This is the housing of an electric cylinder that raises a gangway in the open, in salt spray. Inside, an 88 mm round nut carrier with four sliding pads travels 440 mm and must not turn under 18 N·m. The gangway hangs on the cylinder's rod and pulls it with up to 20 kN. Lengthwise it holds a 20 mm buffer, the nut's 14 mm flange, the 60 mm carrier, a 230 mm stop tube, a second 20 mm buffer and the front cap's 8 mm spigot. Four M8 tie rods on a 74 mm square pass through it and clamp the end caps. From the lower end, M12 × 1 sensors look in at 89, 314 and 479 mm, and on a neighbouring side a breather and a grease plug, both M12 × 1.5, sit at 27 and 247 mm. Ten a year.

A square tube does two jobs here. Its flat walls stop the carrier turning, with no key or spline, and its corners leave room for the tie rods beside the round carrier. A 90 mm bore gives the 88 mm carrier 1 mm all round and the rods 4 mm to the wall.

The contents and the stroke add up to 792 mm, which is the sawn length. The pull runs from nut to screw to bearing and into the lower cap, which only the barrel and the tie rods hold on its seat. So the rods must clamp with more than the 20 kN: at 10 kN each they press the barrel's 1,890 mm² with 21 MPa, which it bears easily. Besides, it sees guiding forces and the blow of an end stop.

The 5 mm wall is set by the threads: it gives an M12 × 1 sensor four and a half turns. All five holes are drilled and tapped in a jig.

The sensors reach 4 mm and must see the carrier's steel along all 60 mm, but they look in at the middle of the wall, where an acetal pad covers 40 mm of it and the steel behind lies 6.75 mm away. Holes beside the pad would gain nothing, as the round carrier falls away just as far there. So the pad's designer is asked for a mild steel strip, 14 × 4 mm and as long as the pad, let into the back of the pad on that side; without it the sensors lose the carrier. Under 2 mm of acetal it passes them at 2.75 mm, or 3 mm with the pads' play, and the holes stay in the middle.

Cold-drawn 6063-T6 is straight enough to slide in, but its bore varies. Each barrel is gauged, and pads and cap spigots are finished to it. Anodising protects it inside and out.

The part in FreeCAD (millimetres):

```python
"""Luff barrel, lying along X from its lower end, with the sensors on +Z. Names in _Z are heights above the cylinder's lower pivot."""

import FreeCAD as App
import Part
from FreeCAD import Vector

X = Vector(1, 0, 0)
BACK_Y = Vector(0, -1, 0)
DOWN = Vector(0, 0, -1)

JOINT_H = 75
PLATE_T = 22
STROKE = 440
CASE_Z = JOINT_H + PLATE_T
CASE_H = 115
CASE_TOP = CASE_Z + CASE_H
BARREL_TUBE = (100, 100, 5, 4)  # cold-drawn; each barrel is gauged, and its spigots and pads are finished to that size, less a play of 0.3 across a spigot and 0.25 at each pad
w, h, wall, r = BARREL_TUBE  # w along Y, h along Z
SPIGOT_H = 8
THRUST_CAP_H = 22
BUFFER_T = 20
BARREL_Z = CASE_TOP + THRUST_CAP_H
NUT_Z = BARREL_Z + BUFFER_T  # under the ball nut, fully retracted
NUT_FLANGE_T = 14
CARRIER_L = 60
BARREL_L = BUFFER_T + STROKE + NUT_FLANGE_T + CARRIER_L + BUFFER_T + SPIGOT_H
OVERTRAVEL = 55
SWITCH_Z = [NUT_Z + NUT_FLANGE_T + travel for travel in (OVERTRAVEL, STROKE + CARRIER_L - OVERTRAVEL)]  # the carrier's pad on this side needs a steel strip in its back, for the sensors to see
LEVEL_SWITCH_Z = NUT_Z + NUT_FLANGE_T + STROKE / 2 + CARRIER_L  # the middle sensor: it must see the carrier while the gangway lies between level and 4.5 degrees down
BREATHER_Z = NUT_Z + NUT_FLANGE_T / 2
GREASE_Z = BREATHER_Z + STROKE / 2  # at mid-stroke the ball nut's nipple stands behind this plug
THREAD_D = 12  # M12 x 1 for the sensors, M12 x 1.5 for the breather and the grease plug
LUFF_EXTRA = 230  # length of the stop tube
LUFF_BARREL_L = BARREL_L + LUFF_EXTRA


def oblong(length, width, height):
    """A bar along X from the origin, centred on the axis."""
    return Part.makeBox(length, width, height, Vector(0, -width / 2, -height / 2))


tube = oblong(LUFF_BARREL_L, w, h)
long_edges = [e for e in tube.Edges if abs(e.tangentAt(e.FirstParameter).dot(X)) > 0.99]
tube = tube.makeFillet(r, long_edges)
tube = tube.cut(oblong(LUFF_BARREL_L, w - 2 * wall, h - 2 * wall))

holes = [Part.makeCylinder(THREAD_D / 2, wall, Vector(z - BARREL_Z, 0, h / 2), DOWN)
         for z in [*SWITCH_Z, LEVEL_SWITCH_Z]]
holes += [Part.makeCylinder(THREAD_D / 2, wall, Vector(z - BARREL_Z, w / 2, 0), BACK_Y)
          for z in (BREATHER_Z, GREASE_Z)]

result = tube.cut(holes)
Part.show(result)
```
